- Closes the top of a robot vacuum cleaner's moving front bumper and carries on the line of the fixed rim behind it.
- Heights are from the floor. The bumper's centre lies 2 mm ahead of the robot's axis.
- Below: the bumper's window band. Its top edge is at 71 mm, between radii 165.9 and 167.6 about the bumper's centre.
- Inside: a round panel, radius 153 about the robot's axis, top at 80 mm. It is fixed in front; from 55 mm ahead of the axis backward it is a hinged lid. A deck at 77.6 mm runs out to radius 155.
- Rim line to match: flat at 80 mm out to radius 160, a cove down to 73 mm at 161, then a shoulder at about 72 mm out to 167.7.
- The fixed rim ends on a slant at each side, along a line from 154 mm aside and 3.5 mm ahead of the robot's axis to 175 mm aside and 10.5 mm behind it.
- The bumper moves 4 mm straight back. It moves up to 2.2 mm to each side, and is then 1.6 to 2.6 mm back. Its guides add 0.2 mm of play all round, and as much up and down. It must not touch panel, deck or rim.
- It meets furniture at 0.3 m/s with 2.75 kg behind it.
- Indoors; 60,000 a year.

The visible line is given, so my choices are the inner edge, the wall and the joint to the window. I take ABS, injection moulded, with a wall of about 2 mm that follows the cove on both faces and so cools evenly.

The inner edge has a radius of 156 mm. With the 2 mm offset, that leaves 5 mm to the panel in front and 3 mm at the sides. After full travel 1 mm remains in front and 0.7 mm at the sides, where the bumper's centre then lies 2.28 mm from the robot's axis. The guides' 0.2 mm of play comes off both, which leaves 0.8 mm in front and 0.5 mm at the sides. A radius of 155.5 mm would leave nothing at the sides, and the cap could touch the panel there. The top flange's underside is drawn at 78 mm, 0.4 mm above the deck. The bumper's weight takes up the 0.2 mm of play below it, so the flange slides 0.2 mm above the deck.

A lip 3 mm deep and 1.4 mm thick reaches down inside the window. It leaves about 0.05 mm for glue and centres the cap while that sets. The mould parts at the lower edge, and its core forms the underside of the cove and the lip without slides. The ends are cut on a slant. At their inner corners they lie 6 mm ahead of the rim's ends, so 2 mm remains there after full travel, less the play.

CAD program (FreeCAD, mm):

```python
"""Bumper cap."""

import math

import FreeCAD as App
import Part
from FreeCAD import Vector

DRAFT = 0.6
HEIGHT = 80
DECK = 78
RIM_R = 167.8
RING_R = 160
TOP_R = 153
BUMPER_END = ((150, 10.5), (175, 0.5))
BUMPER_Y = 2
BUMPER_SHIFT = 2.2
BAND_HIGH = 71
BAND_R = 168


def poly(*corners):
    """A polygon; a third number rounds that corner."""
    points = [c[0] for c in corners]
    edges, ends = [], []
    for i, (p, r) in enumerate(corners):
        if not r:
            ends.append((p, p, None))
            continue
        a = (points[i - 1] - p).normalize()
        b = (points[(i + 1) % len(points)] - p).normalize()
        half = a.getAngle(b) / 2
        reach = r / math.tan(half)
        middle = p + (a + b).normalize() * (r / math.sin(half) - r)
        ends.append((p + a * reach, p + b * reach, middle))
    for i, (start, end, middle) in enumerate(ends):
        if middle is not None:
            edges.append(Part.Arc(start, middle, end).toShape())
        edges.append(Part.LineSegment(end, ends(i + 1)[0] if callable(ends) else ends[(i + 1) % len(ends)][0]).toShape())
    return Part.Face(Part.Wire(edges))


def spun(corners, centre=(0, 0)):
    """A section in (r, z), revolved about an upright axis. The seam lies at the rear."""
    x, y = centre
    section = poly(*((Vector(x, y - c[0], c[1]), c[2] if len(c) == 3 else 0) for c in corners))
    return section.revolve(Vector(x, y, 0), Vector(0, 0, 1), 360)


def ahead(line, start, end, reach=178):
    """The space ahead of the line and its mirror image; the line moves forward on the way up by the draft."""
    (x1, y1), (x2, y2) = line
    right = [(x1, y1), (x2, y2), (x2, reach)]
    points = [Vector(x, y, start) for x, y in right + [(-x, y) for x, y in reversed(right)]]
    height = end - start
    shift = height * math.tan(math.radians(DRAFT)) * math.hypot(x2 - x1, y2 - y1) / (x2 - x1)
    return Part.Face(Part.makePolygon(points + points[:1])).extrude(Vector(0, shift, height))


RIM_OUTSIDE = [(RING_R, HEIGHT, 1.8), (RING_R + 1, 73, 5)]
RIM_INSIDE = [(RING_R - 0.8, 71.2, 6), (RING_R - 1.8, DECK)]
BUMPER = (0, BUMPER_Y)

inner = BAND_R - 2.15
window_r = TOP_R + BUMPER_SHIFT + 0.8  # clears the panel by 0.5 at the sides, with the guides' play taken off
outside = [(window_r, HEIGHT), *RIM_OUTSIDE, (RIM_R - 0.1, 72.4, 1.5), (RIM_R - 0.1, BAND_HIGH)]
cap = spun([*outside, (inner, BAND_HIGH), (inner - 0.05, BAND_HIGH - 3), (inner - 1.4, BAND_HIGH - 3), (inner - 1.5, 70.6), *RIM_INSIDE, (window_r, DECK)], BUMPER)
cap = cap.common(ahead(BUMPER_END, BAND_HIGH - 4, HEIGHT + 1))

result = cap
Part.show(result)
```
